Task: link an air piston to the moving end plate of a slide table. Distances are from the rod's front end.

- Front: the end sits in a 6 mm socket, 1.5 mm deep. An M4 screw enters it by 6.6 mm.
- Along its length it slides through a 6 mm guide bore and a lip seal, which is passed over the front end at assembly.
- A rubber ring, 10 mm outside, 5 mm inside and 1.5 mm thick, is kept on the rod just ahead of 125 mm.
- At 125 mm a magnet holder begins. It has a 6 mm recess 1 mm deep, then a 4.1 mm hole, and is 7.5 mm long.
- Behind it, at 132.5 mm, is a piston with a blind M4 thread 7.2 mm deep.
- Load: 79 N push, 59 N pull, up to 500 mm/s.
- Dry air, grease for life; 6,000 a year.

The lip seal needs a smooth surface that doesn't rust in use, so the rod is stainless steel 303, turned at both ends, then ground to 5.94 mm and polished. That gives 0.06 mm of play in the guide.

The front has a 1 mm long taper that opens the seal's lip, and an M4 thread 8 mm deep for the joint screw.

At the rear, a groove 4.9 mm across and 1.7 mm wide holds the rubber ring, with 0.2 mm of spare width so that it springs home. The 1 mm land behind it centres the magnet holder. A 4 mm stud, 12.5 mm long, then passes through the holder and enters the piston by 6 mm, short of the thread's end, so the piston clamps the holder.

Pulling loads the stud's thread with 59 N / 8.8 mm² = 7 MPa. Strength doesn't set the size; room for an M4 thread in the front end does.

The part in FreeCAD (millimetres):

```python
"""Piston rod."""

import math
import FreeCAD as App
import Part
from FreeCAD import Vector

EDGE = 0.3  # broken edges and lead-ins
PLAY, SLIP = 0.06, 0.1  # running fits and loose fits, off the shaft and before coating
SNAP_PLAY = 0.2  # end play that lets a ring or barb spring home
THREAD_PITCH = {2: 0.4, 2.5: 0.45, 4: 0.7, 5: 0.8, 8: 1}
TAP_DRILL = {2: 1.6, 4: 3.3, 5: 4.2, 8: 7}
DRILL_POINT = 140
THREAD_MOUTH = 0.15  # countersink beyond the major radius
ROD_D = 6
ROD_LEN, ROD_THREAD, ROD_LEAD = 126, 8, 1  # to the shoulder; tapped depth; taper for the seal's lip
ROD_PILOT = 1  # the land behind the bumper's groove, which centres the magnet holder
STUD_D = 4
STUD_LEN = 12.5
STUD_LEAD = 0.5
CUSHION_T = 1.5
CUSHION_HOLE = 5
CUSHION_GROOVE_D, CUSHION_GROOVE_W = CUSHION_HOLE - SLIP, CUSHION_T + SNAP_PLAY


def turned(*profile):
    """A solid of revolution about z, through (diameter, z) points."""
    points = [Vector(d / 2, 0, z) for d, z in profile]
    face = Part.Face(Part.makePolygon(points + points[:1]))
    return face.revolve(Vector(0, 0, 0), Vector(0, 0, 1), 360)


def point_length(d):
    return d / 2 / math.tan(math.radians(DRILL_POINT / 2))


def drill_depth(size, thread):
    """Full-diameter depth of the tap drill under a blind thread."""
    return thread + 1.5 * THREAD_PITCH[size] + 0.02


def tapped(size, thread):
    """The room of a blind tapped hole below z = 0: countersink, thread and the drilled end."""
    mouth = [(0, 0), (size + 2 * THREAD_MOUTH, 0), (size, -THREAD_MOUTH), (size, -thread)]
    d, depth = TAP_DRILL[size], drill_depth(size, thread)
    return turned(*mouth, (d, -thread), (d, -depth), (0, -depth - point_length(d)))


d, land, end = ROD_D - PLAY, ROD_LEN - ROD_PILOT, ROD_LEN + STUD_LEN
rod = turned((0, 0), (d - 2 * EDGE, 0), (d, ROD_LEAD), (d, land - CUSHION_GROOVE_W), (CUSHION_GROOVE_D, land - CUSHION_GROOVE_W), (CUSHION_GROOVE_D, land),
             (d, land), (d, ROD_LEN - EDGE), (d - 2 * EDGE, ROD_LEN), (STUD_D, ROD_LEN), (STUD_D, end - STUD_LEAD), (STUD_D - 2 * STUD_LEAD, end), (0, end))
rod = rod.cut(tapped(4, ROD_THREAD).rotated(Vector(0, 0, 0), Vector(1, 0, 0), 180))

result = rod
Part.show(result)
```
